- A kart's front wheel turns on two 608 ball bearings (8 x 22 x 7 mm) on a fixed 8 mm axle. This piece sits between them.
- Datum: the hub's inner bearing shoulder. The outer shoulder is 22.0 mm away, and each bearing's outer ring is pressed in from its own end.
- An M8 nut clamps the inner rings and this piece against the axle's collar with up to 6 kN.
- That clamp force must never pass through the balls, whatever the hub's machining tolerance.
- The inner rings are 12.5 mm across at their faces; shields start just outside.
- It stands still while the hub turns round it. Damp may get in.
- Two on each kart: 60,000 a year.

If the spacer were shorter than the distance between the shoulders, the nut would pull the inner rings together and load the balls sideways. So I make it 22.3 mm long, 0.3 mm more than the hub's 22.0 mm. The second bearing is pressed in only until it meets the spacer, and its outer ring stays clear of the shoulder. The 0.3 mm also covers the tolerance of the two seats.

The outside is 12 mm, so the ends bear on the inner rings and stay off the shields. The 8.4 mm bore slides freely over the axle. That leaves 58 mm² of steel, and 6 kN gives 104 MPa, under half the yield of S235.

It is sawn from tube, tumbled so that no burr tilts a bearing, and zinc plated against damp.

The part in CadQuery (millimetres):

```python
"""Bearing spacer."""

import cadquery as cq

HUB_W = 36
FRONT_BEARING = (8, 22, 7)
SPACER_OVER = 0.3
STUB_COLLAR_D = 12
STUB_SPACER_BORE = 8.4
BEARING_SPACER_L = HUB_W - 2 * FRONT_BEARING[2] + SPACER_OVER
outer = STUB_COLLAR_D
inner = STUB_SPACER_BORE
height = BEARING_SPACER_L

result = cq.Workplane("XY").circle(outer / 2).circle(inner / 2).extrude(height)
```
